The rotating cover of a drone's outrunner motor joins magnet ring, shaft and propeller hub. Measured down from the hub's seating face, the steel magnet ring, 72 mm outside and 68 mm inside, has its upper face at 13.5 mm and its magnets start at 16 mm; the fixed windings reach up to 12.5 mm within a radius of 29 mm. The shaft's press seat is 10.035 mm across and its 12 mm head rests on the seating face, where the hub is held by two M3 screws 18 mm apart. It turns at up to 6,290 rpm with 2.9 N m peak torque and about 50 N of thrust, toward the hub on upper rotors and toward the motor on lower ones, and the motor's cooling air and any stray water must get out. Sixteen a year are required.

Everything here must run true to one axis, so I turn the bell from 6061. Ring spigot, hollow and shaft bore are cut in one chucking.

The 67.9 mm spigot leaves 0.1 mm on the diameter for adhesive and centres the ring. It is 2.3 mm long, 2 mm of it at full diameter above the chamfer. Peak torque gives 2.9 / 0.034 = 85 N at its surface, about 0.2 MPa over some 430 mm².

The 10 mm bore grips the shaft over 7.5 mm. On upper rotors, thrust pulls the bell against the shaft's head; on lower ones, the press fit must hold the 50 N. The 28 mm boss has the two M3 threads. At 9 mm radius each screw passes on 161 N at peak torque.

The roof thins from 3.5 mm at the boss to about 2.8 mm near the rim, and clears the windings by more than 3 mm. Its top is closed. Twelve radial holes of 2.5 mm in the rim let the spinning bell throw out air and water.

The model, in build123d:

```python
"""Motor bell. Z runs along the axis toward the hub, whose seating face is at Z = 33."""

import math
from build123d import *

BOND = 0.1  # play of a bonded seat, on the diameter
POD_D = 72
MAGNET_H = 9
YOKE_IN = 68
YOKE_Z = 8
YOKE_TOP = 19.5
BELL_RIM, BELL_ROOF, BELL_TOP, BELL_BOSS_D = 26, 25.5, 33, 28
SHAFT_SEAT = 10
BELL_VENTS, BELL_VENT_D, BELL_VENT_Z = 12, 2.5, 21.7  # the turning bell throws its air, and any water, out here
HUB_SCREWS = [(0, -9), (0, 9)]
MIN3 = (Align.CENTER, Align.CENTER, Align.MIN)


def polar(r, angle):
    return r * math.cos(math.radians(angle)), r * math.sin(math.radians(angle))


def figure(points, plane=Plane.XY):
    """A closed outline; a point's third number rounds that corner."""
    with BuildSketch() as sketch:
        with BuildLine():
            Polyline([p[:2] for p in points], close=True)
        make_face()
        for p in points:
            if len(p) > 2:
                fillet(sketch.vertices().sort_by_distance((*p[:2], 0))[0], p[2])
    face = sketch.face()
    return plane * (face if face.normal_at().Z > 0 else -face)


def half_section(points):
    """Radius and height of a round piece, for a revolve about Z."""
    return figure(points, Plane.XZ)


def hole(at, along, d, depth):
    with Locations(Plane(at, z_dir=along)):
        Cylinder(d / 2, depth, align=MIN3, mode=Mode.SUBTRACT)


DOWN = (0, 0, -1)
BELL_SKIRT = YOKE_Z + MAGNET_H + 0.2
BELL_OUTSIDE = [(BELL_BOSS_D / 2 - 0.4, BELL_TOP), (BELL_BOSS_D / 2, BELL_TOP - 0.4), (BELL_BOSS_D / 2, BELL_RIM + 3), (POD_D / 2 - 2, BELL_RIM), (POD_D / 2, BELL_RIM - 2), (POD_D / 2, YOKE_TOP)]
BELL_SPIGOT = [((YOKE_IN - BOND) / 2 - 0.3, BELL_SKIRT), ((YOKE_IN - BOND) / 2, BELL_SKIRT + 0.3), ((YOKE_IN - BOND) / 2, YOKE_TOP), (POD_D / 2, YOKE_TOP)]
BELL_INSIDE = [(32, BELL_SKIRT), (32, BELL_RIM - 2.5), (BELL_BOSS_D / 2, BELL_ROOF), (SHAFT_SEAT / 2, BELL_ROOF)]

with BuildPart() as p:
    revolve(half_section(BELL_OUTSIDE + BELL_SPIGOT[-2::-1] + BELL_INSIDE + [(SHAFT_SEAT / 2, BELL_TOP)]), Axis.Z)
    for x, y in HUB_SCREWS:
        hole((x, y, BELL_TOP), DOWN, 3, BELL_TOP)
    for k in range(BELL_VENTS):
        angle = 360 * k / BELL_VENTS
        hole((*polar(POD_D / 2 + 1, angle), BELL_VENT_Z), (*polar(-1, angle), 0), BELL_VENT_D, 7)

result = p.part
```
